Under three bare busbars at up to 545 V, a battery cabinet's steel deck needs an insulating layer, which must also shield it from hot gas blown out by the breaker behind them. Datums are the middle bar's centreline and the front of the bars' shield. Six hexagonal insulators, 20 mm across flats, stand directly on the deck at 0 and 35 mm either side, 60 and 245 mm back. The shield's feet reach 73 mm either side and are held by four M4 screws at 66 mm either side, 15 and 280 mm back. The breaker, 105 mm wide, hangs 12 mm above the deck from 316 mm back, and the deck ends at 386 mm. The layer must resist flame; 2,000 a year.

A flat sheet is enough, provided it runs under everything live. I use clear polycarbonate of V0 flame rating, 1.5 mm thick, which leaves 10.5 mm below the breaker.

The liner is 146 mm wide, the full span of the shield's feet, so the shield's own screws clamp it and it needs no fastenings of its own. At 384 mm long it passes under the breaker and stops 2 mm short of the deck's end.

The insulators must stand on steel, not on plastic that creeps. Their six holes are 24 mm across, just clear of the hexagon's 23.1 mm corners, and 11 mm of sheet remains between neighbours. The four screw holes are 4.5 mm.

No fit is close, so a steel-rule die cuts the outline and holes in one stroke.

CAD program (CadQuery, mm):

```python
"""Deck liner. x = 0 is the middle bar's centreline; y counts from the front of the cabinet's frame, behind the door, which puts the front of the shield at y = 410."""

import cadquery as cq

T_SHEET = 1.5
PLATE_Y = 798
BREAKER_X = -105
POLE_PITCH = 35
POLE_X = [BREAKER_X + i * POLE_PITCH for i in (-1, 0, 1)]  # plus, neutral, minus
INSULATOR_Y = (470, 655)
SHIELD_W = 110
SHIELD_FOOT = 18
SHIELD_Y = (410, 725)
SHIELD_SCREWS = [(BREAKER_X + x, y) for x in (-66, 66) for y in (425, 690)]
CLEAR = {3: 3.4, 4: 4.5, 5: 5.5, 6: 6.6, 8: 9}  # clearance holes for metric screws

INSULATORS = [(x, y) for x in POLE_X for y in INSULATOR_Y]

y0, y1 = SHIELD_Y[0], PLATE_Y - 4

result = (
    cq.Workplane("XY")
    .moveTo(0, (y0 + y1) / 2)
    .rect(SHIELD_W + 2 * SHIELD_FOOT, y1 - y0)
    .extrude(T_SHEET)
    .pushPoints([(x - BREAKER_X, y) for x, y in INSULATORS])
    .circle(24 / 2)
    .cutBlind(T_SHEET)
    .pushPoints([(x - BREAKER_X, y) for x, y in SHIELD_SCREWS])
    .circle(CLEAR[4] / 2)
    .cutBlind(T_SHEET)
)
```
